A castor has to be held inside the hollow foot of a machine's leg, and this part holds it. The leg is a channel with 48 × 104 mm clear inside, and the part lies square to its length. The long sides face the leg's outer wall and its lips, the short ends its two flanges.

The castor has an M10 stem, 20 mm long, on the leg's centre line. Its fork bears from below, and a flange nut 10 mm high goes on from above.

With the machine standing on two diagonal wheels, 470 N comes up through the castor. Count on support at the two short ends only. 1,200 a year.

With support at the short ends only, the plate is a beam 104 mm long with the load in the middle: 470 × 104 / 4 = 12.2 N m. The weakest section is at the stem's hole, where 36.4 mm of width is left.

At 6 mm thick that gives 56 MPa. At 3 mm it would be about 224 MPa, next to S235's yield of 235, and a 2 mm plate would bend. Six millimetres also leaves 4 mm of the stem above the nut.

The outline is 47.4 × 103.4 mm, which leaves 0.3 mm at each end to drop it into a folded leg. The corners have 3 mm radii. The 11 mm hole sits 0.3 mm off the plate's middle, so that the stem is on the leg's centre line when the plate is pushed against the outer wall.

It is laser-cut from S235, tumbled, welded in and powder coated with the leg.

The part in CadQuery (millimetres):

```python
"""Leg foot plate."""

import cadquery as cq

FRAME = 2
PLATE = 6
CLEAR = {4: 4.5, 5: 5.5, 6: 6.6, 8: 9, 10: 11}  # clearance holes
WELD_GAP = 0.3
LEG_W = 52
LEG_D = 108
holes = [(0, 0)]
d = CLEAR[10]

plate = (
    cq.Workplane("XY")
    .center(WELD_GAP, 0)  # it lies against the leg's web
    .rect(LEG_W - 2 * (FRAME + WELD_GAP), LEG_D - 2 * (FRAME + WELD_GAP))
    .extrude(PLATE)
    .edges("|Z")
    .fillet(3)
)

result = plate.cut(cq.Workplane("XY").pushPoints(holes).circle(d / 2).extrude(PLATE))
```
